- Couples a robot's side brush to its gear motor. The brush is changed often; this part stays on the shaft.
- Measured down from the motor's face, on the shaft's axis:
  - the motor's fixed boss, 12 mm across, ends at 6;
  - the shaft is 6 mm across and ends at 21, with a flat over its last 12 mm that leaves 5.5 mm;
  - the brush has a hexagon socket for 14 mm across flats, 11 mm deep, whose floor must seat at 31.
- The socket's floor is 3.5 mm thick. An M4 × 12 screw through it holds the brush on from below.
- Torque up to 0.6 N m both ways, with knocks from skirting boards.
- 4,000 a year; hair and dust all round.

The brush asks for a 14 mm hexagon, and hexagon bar comes in that size. Sawn from 6061-T6, the hub has its drive faces without milling; only holes remain to be made.

It spans 7 to 31 mm below the motor: 1 mm clear of the fixed boss at the top, and the brush's seat at the bottom.

A reamed 6.02 mm bore, 15 mm deep, takes the shaft and leaves 1 mm beyond its end. An M4 set screw enters through one face at 15 mm, the middle of the shaft's flat. This is above the socket, which begins at 20, so the screw stays reachable with a brush fitted.

Below the bore, 9 mm of M4 thread takes the brush's screw, which enters by 8.5 mm and so stops short of the shaft. The hexagon carries the torque; that screw only keeps the brush from dropping.

The model, in build123d:

```python
"""Brush hub. z = 0 is the motor's face, and z points down."""

from build123d import *

HUB_AF = 14
HUB_SPAN = (7, 31)
HUB_BORE = (6.02, 22)
HUB_SET = 15


def rod(a, b, d, d_end=None):
    """A cylinder, or a cone, from a to b."""
    a, b = Vector(a), Vector(b)
    place = Plane(a, z_dir=b - a)
    return Solid.make_cylinder(d / 2, (b - a).length, place) if d_end in (None, d) else Solid.make_cone(d / 2, d_end / 2, (b - a).length, place)


def hexagon(across_flats):
    with BuildSketch() as outline:
        RegularPolygon(across_flats / 2, 6, major_radius=False)
    return outline.sketch


z0, z1 = HUB_SPAN
with BuildPart() as hub:
    extrude(Plane.XY.offset(z0) * hexagon(HUB_AF), z1 - z0)
    add([rod((0, 0, z0), (0, 0, HUB_BORE[1]), HUB_BORE[0]), rod((0, 0, z0), (0, 0, z1), 4), rod((0, 0, HUB_SET), (0, HUB_AF, HUB_SET), 4)], mode=Mode.SUBTRACT)

result = hub.part
```
